- Job: hangs the upper end of a wheel's spring damper under the top plate of a small robot.
- Datum: the plate's underside, midway between two holes for M4 screws. The holes are 32 mm apart along the robot and countersunk from above; the plate is 3 mm thick.
- The damper's eye is centred 25 mm below the datum. It is 12 mm wide and 14 mm across, and turns on a steel sleeve 12.4 mm long with a 6.1 mm bore. Its axis runs across the robot.
- The damper leaves the eye downward and toward the robot's end, at 35 to 46 degrees to the plate as the wheel moves.
- The plate's edge is 15 mm outboard of the datum.
- Worst load: 600 N along the damper, with the robot's whole weight on one wheel.
- Cold and wet. Twelve a year.

The damper pushes at a slant, so the bracket has to take a sideways force 25 mm below its seat. A fork on a solid foot, milled in one piece from 6061 flat bar, does it without welds or bends.

The foot is 44 mm long in the direction of that force and 8 mm thick, deep enough to be tapped M4 for the screws from above. Two lugs, 6 mm thick and 16 wide, stand 12.4 apart, the length of the sleeve. One M6 screw passes the first lug and threads into the second, so no nut is needed and the sleeve is clamped while the eye turns.

At 35 degrees the 600 N has 490 N along the plate. Half of it on each lug, 17 mm from the foot, gives 245 x 17 / 256 = 16 MPa. The foot leaves 10 mm of air over the eye for its swing. Over the lugs the bracket is 24.4 wide, inside the plate's edge.

CAD program (OpenSCAD, mm):

```openscad
// Damper bracket, drawn upside down: the origin is the datum on the plate's underside, and z points down from it.

$fn = 96;
eps = 0.01;

EYE_W = 12;
LUG_T = 6;
DAMPER_TOP = [135, 197];  // y and z of the upper eye in the robot, from its middle and the ground; the plate's underside is at TUB_TOP
TUB_TOP = 222;

DAMPER_SCREWS = [-16, 16];  // y from the eye
LUG_GAP = EYE_W + 0.4;
LUG_W = 16;
BRACKET_L = 44;
BRACKET_T = 8;
BRACKET_R = 2;

// A hole down from the origin, open at both ends.
module bore(d, depth) {
    translate([0, 0, -depth - eps])
        cylinder(d = d, h = depth + 2 * eps);
}

// A fork for a damper's eye: an M6 screw passes the lug on -x and is screwed into the other.
module lugs(z0, eye) {
    difference() {
        for (x = [-LUG_GAP / 2 - LUG_T, LUG_GAP / 2])
            translate([x, -LUG_W / 2, z0 - eps])
                cube([LUG_T, LUG_W, eye + 7 - z0 + eps]);
        translate([-LUG_GAP / 2 - LUG_T, 0, eye])
            rotate([0, -90, 0]) {
                bore(6.1, LUG_T);
                bore(6, LUG_GAP + 2 * LUG_T);
            }
    }
}

module bracket_outline() {
    offset(r = BRACKET_R)
        offset(delta = -BRACKET_R)
            square([LUG_GAP + 2 * LUG_T, BRACKET_L], center = true);
}

module bracket() {
    difference() {
        linear_extrude(BRACKET_T)
            bracket_outline();
        for (y = DAMPER_SCREWS)
            translate([0, y, BRACKET_T])
                bore(4, BRACKET_T);
    }
    lugs(BRACKET_T, TUB_TOP - DAMPER_TOP[1]);
}

bracket();
```
